A toy robot needs a coloured armour plate on the right flank of its belly, between the chest's overhanging edge and the belt. Measured sideways from the body's middle, up from the floor and forward from the side seam, the belly is a squarish oval (power 2.8) with half width and depth of 27 and 19 mm at height 144, 30 and 20.3 at 152, and 34.5 and 22 at 162; it has two 2.7 mm holes running straight back through bosses inside its wall, at 21 mm out and 152.5 up with the boss ending 12.5 forward, and at 27 out and 155.5 up with the boss ending 9.5 forward; both holes are open at that end. The chest's edge rises from 16.8 out, 158 up to 38 out, 163 up, the belt's top is 145 up, the plate must stay in front of the seam, and it sees only handling indoors, at 200,000 a year.

The plate is trim, so it has to follow the belly closely and stay put under a child's fingers. I mould it in ABS as a 1.4 mm skin that copies the belly's curve at a distance of 0.25 mm. The gap leaves room for cement and keeps small errors in the two curves from holding the plate off.

Two 2.6 mm pegs enter the 2.7 mm holes. Two are needed because one would let the plate turn. The holes are open at their inner ends and the tips come level with them, so the pegs never bottom and surplus cement has somewhere to go. Both run straight fore and aft, the same way as the mould opens, so no slide is needed.

The upper edge runs just below the slanting edge of the chest, and the rear edge ends at the side seam. The cut edges have 0.6° of draft.

CAD program (CadQuery, mm):

```python
"""Flank plate right."""

import math
import cadquery as cq

DRAFT = 1.5
RIB_DRAFT = 0.6
PEG_R = 1.3
BELLY = [(136, 26, 18, 17), (144, 27, 19, 18), (152, 30, 20.3, 19), (162, 34.5, 22, 20), (177, 36, 23, 20.5)]
FLANK, FLANK_T = [(16, 151), (27, 145.8), (40, 143.5), (44, 162.2), (37.5, 162.2), (18.7, 157.7)], 1.4
FLANK_GAP = 0.25
FLANK_PEGS = [((21, 152.5), 12.5), ((27, 155.5), 9.5)]  # place, h of the tip


def slope(angle):
    return math.tan(math.radians(angle))


def running(steps):
    """The distance run at the start and after each step."""
    run = [0]
    for step in steps:
        run.append(run[-1] + step)
    return run


def span(run, s):
    """The index of the step in which the distance s lies."""
    return min(sum(start <= s for start in run), len(run) - 1) - 1


def spaced(rows, count, eased=True):
    """Rows at even steps along curves that pass through the given ones and never overshoot them."""
    steps = [math.hypot(b[0] - a[0], max(abs(v - u) for u, v in zip(a[1:], b[1:]))) for a, b in zip(rows, rows[1:])]
    rates = [[(v - u) / h for u, v in zip(a, b)] for a, b, h in zip(rows, rows[1:], steps)]
    slopes = [rates[0], *([2 * p * q / (p + q) if p * q > 0 else 0 for p, q in zip(a, b)] for a, b in zip(rates, rates[1:])), rates[-1]]
    run, out = running(steps), []
    for i in range(count):
        s = i * run[-1] / (count - 1)
        k = span(run, s)
        t, h = (s - run[k]) / steps[k], steps[k]
        ends = zip(rows[k], rows[k + 1], *((slopes[k], slopes[k + 1]) if eased else (rates[k], rates[k])))
        out.append([(1 + 2 * t) * (1 - t) ** 2 * a + t * (1 - t) ** 2 * h * p + t * t * (3 - 2 * t) * b + t * t * (t - 1) * h * q for a, b, p, q in ends])
    return out


def grown(rows, gap):
    """The rows (z, half width, height) of the body that lies so far outside."""
    out = []
    for z, *_ in rows:
        near = [(r, math.sqrt(max(gap**2 - (r[0] - z) ** 2, 0))) for r in rows if abs(r[0] - z) <= gap + 1e-9]
        out.append([z, *(max(r[i] + d for r, d in near) for i in (1, 2))])
    return out


def belly(gap, full=2.8, count=8):
    """The smooth, drafted front of the belly, grown by the gap, which runs a little past the parting."""
    rows = spaced([(z, w, front) for z, w, front, _ in BELLY], 400)
    middle, reach = (rows[0][0] + rows[-1][0]) / 2, (rows[-1][0] - rows[0][0]) / 2
    sections = []
    for z, half, high in spaced(grown(rows, gap), count, eased=False):
        fine = []
        for k in range(201):
            c, s = math.cos(math.radians(k * 0.9)), math.sin(math.radians(k * 0.9))
            r = (abs(c) ** full + abs(s) ** full) ** (-1 / full)
            fine.append((r * c * (half - slope(DRAFT) * r * s * high), r * s * high))
        run = running(math.dist(p, q) for p, q in zip(fine, fine[1:]))
        step, points = run[-1] / 14, []
        for k in range(15):
            i = span(run, k * step)
            t = (k * step - run[i]) / (run[i + 1] - run[i])
            points.append([u + (v - u) * t for u, v in zip(fine[i], fine[i + 1])])
        before = [(half + slope(DRAFT) * k * step, -k * step) for k in (2, 1)]
        after = [(-half - slope(DRAFT) * k * step, -k * step) for k in (1, 2)]
        points = [cq.Vector(a, -h, z + slope(DRAFT) * h * (middle - z) / reach) for a, h in [*before, *points, *after]]
        curve = cq.Edge.makeSpline(points, parameters=list(range(len(points))))
        sections.append(cq.Wire.assembleEdges([curve, cq.Edge.makeLine(points[-1], points[0])]))
    return cq.Workplane(obj=cq.Solid.makeLoft(sections))


def make_flank_plate_left():
    inside = belly(FLANK_GAP)
    for (a, z), h in FLANK_PEGS:
        inside = inside.cut(cq.Workplane("XZ", origin=(a, -h, z)).circle(PEG_R).extrude(25 - h))
    return (
        cq.Workplane("XZ")
        .polyline(FLANK)
        .close()
        .extrude(30, taper=RIB_DRAFT)
        .intersect(belly(FLANK_GAP + FLANK_T))
        .cut(inside)
    )


result = make_flank_plate_left().mirror("YZ")
```
